The top and the bottom of a lounger's seat cushion are each closed by one of these, 600 a year in all. The cushion is 75 mm thick over a foam slab 1,230 x 716 mm in plan, with 28 mm corner radii; a side band goes round it, and the seam to that band lies 7 mm in from the cushion's top or bottom face. A 5 mm piping cord is sewn into the same seam by its flange, which reaches 10 mm down inside the band. Guests sit on it, rain must pass through, and it has to stand sun and washing.

The panel is one piece of woven outdoor fabric, about 1 mm thick, so no seam crosses the surface that people lie on. It is cut flat from the roll and needs no mould: the foam gives it its shape.

The face is flat in the middle and curves down near the edge at a 35 mm radius, which leads it to the seam without a hard corner. All round, the edge turns down inside the band and ends 10 mm below the seam line, level with the end of the piping's flange, so one row of stitches catches every layer. To leave room for those layers, the turned edge stands 4 mm inside the foam's outline, at 1,222 x 708 mm with 24 mm corners. The same cut serves top and bottom.

The model, in CadQuery:

```python
"""Seat panel. Top or bottom of a cover; its seam allowance is turned down inside the band."""

from math import sqrt
import cadquery as cq

SEAT_PAD_L = 1230
PAD_W = 716
PAD_T = 75
PAD_CORNER = 28
CROWN = 7
CROWN_R = 35
CLOTH = 1
CROWN_W = sqrt(CROWN_R**2 - (CROWN_R - CROWN) ** 2)
ALLOWANCE, TAPE_R = 10, 1  # each seam lies inside the band: its own allowance, the piping's flange, then the panel's allowance
HEM_T = 2 * (TAPE_R + CLOTH)


def pad_outline(length, grow):
    return cq.Sketch().rect(length + 2 * grow, PAD_W + 2 * grow).vertices().fillet(PAD_CORNER + grow)


def pad(length, inset):
    """A cushion's shape, so far under the face of its panels: straight sides, and a crown that rises from each seam."""
    sides = cq.Workplane("XY").placeSketch(pad_outline(length, -HEM_T - inset)).extrude(PAD_T)
    return (
        cq.Workplane("XY", origin=(0, 0, inset))
        .placeSketch(pad_outline(length, CROWN_R - CROWN_W - inset))
        .extrude(PAD_T - 2 * inset)
        .faces("|Z")
        .edges()
        .fillet(CROWN_R - inset)
        .intersect(sides)
    )


length = SEAT_PAD_L

below = cq.Workplane("XY").box(
    2 * length, 2 * PAD_W, PAD_T - CROWN - ALLOWANCE, centered=(True, True, False)
)
panel = pad(length, 0).cut(pad(length, CLOTH)).cut(below)

result = panel
```
